Inside a lacquer spray valve, a sliding stem opens and shuts a sharp-edged 1 mm orifice at the flat floor of a 3.8 mm bore. With heights from the nozzle's mouth, the orifice edge is at 2 mm, seals for a 3 mm stem lie between 51 and 61, guides of 3.1 mm bore reach up to 72, and a piston with an M3 thread sits from 80 to 86.5 with a lock nut above it. A stop at 92 must limit the lift to 2 mm. A spring shuts the valve with 36 N, and air at 0.4 to 0.7 MPa above the 16 mm piston adds 80 to 141 N, so that the stem presses on its seat with up to 177 N. Solvent lacquer surrounds the lower end, and 400 are made a year.

The stem seals on a hard edge thousands of times and slides in soft seals, so it needs a hard, smooth surface that solvent won't rust. Stainless 420 can be hardened. The stem is turned from rod, hardened, then ground on the cone and the 3 mm shaft.

A single 30 degree cone seats where it is 1 mm across. At full lift its tip is 0.3 mm clear of the orifice and must find the hole again. The stem can stray about 0.4 mm in its 3.8 mm bore; with a tip only 0.1 mm across, the cone still enters when 0.45 mm off centre. A tip more than 0.2 mm across could land on the bore's floor.

The top ends at 90 mm, 2 mm below the stop. The last 10 mm carry the M3 thread for piston and nut. Lapping each needle into its own nozzle makes the seat tight.

The part in CadQuery (millimetres):

```python
"""Needle. Hardened and ground, and lapped into its nozzle. One slender cone meters the lacquer; its sharp point leads it back into the orifice from full lift."""

import math
import cadquery as cq

NEEDLE_D = 3
NEEDLE_TIP_D = 0.1
ORIFICE = 1
SEAT_Z = 2
SEAT_ANGLE = 15
NEEDLE_TOP = 90

NEEDLE_POINT = [(r, SEAT_Z + (r - ORIFICE / 2) / math.tan(math.radians(SEAT_ANGLE))) for r in (NEEDLE_TIP_D / 2, NEEDLE_D / 2)]

r = NEEDLE_D / 2
needle = (
    cq.Workplane("XZ")
    .polyline([(0, NEEDLE_POINT[0][1]), *NEEDLE_POINT,
               (r, NEEDLE_TOP - 0.4), (r - 0.4, NEEDLE_TOP), (0, NEEDLE_TOP)])
    .close()
    .revolve(360, (0, 0, 0), (0, 1, 0))
)

result = needle
```
